A cover on a robot's column is held by three M5 screws, and coolant can creep down each screw into the housing. Stop it there. Round each screw, the cover's boss has a recess 9.5 mm across and 1 mm deep, with a 5.5 mm hole through its floor. The boss's rim rests metal to metal on a flat machined face, so the recess is closed at exactly 1 mm. The seal has to stay in place while the cover is offered up, and be cheap enough to renew whenever the cover comes off. It sees coolant and workshop temperature, and no movement. Three per robot, 3,600 a year.

The gap is fixed by metal, so the seal only has to be soft and a little too thick. I cut it from 1.5 mm closed-cell foam. Closing to 1 mm squeezes it by a third, and the closed cells don't soak up coolant.

The outside is 9.3 mm, which drops into the recess with 0.1 mm all round. The hole is 5.2 mm, close enough to the M5 screw for the ring to stay centred on it. That leaves a band 2 mm wide, pressed between the recess floor and the machined face.

An O-ring would need a groove with a closer depth for no benefit at rest. A plain ring comes off a steel-rule die many at a time.

CAD program (CadQuery, mm):

```python
"""Boss gasket."""

import cadquery as cq

FOAM = 1.5
BOSS_GASKET = 9.5

result = cq.Workplane("XY").circle(BOSS_GASKET / 2 - 0.1).circle(5.2 / 2).extrude(FOAM)
```
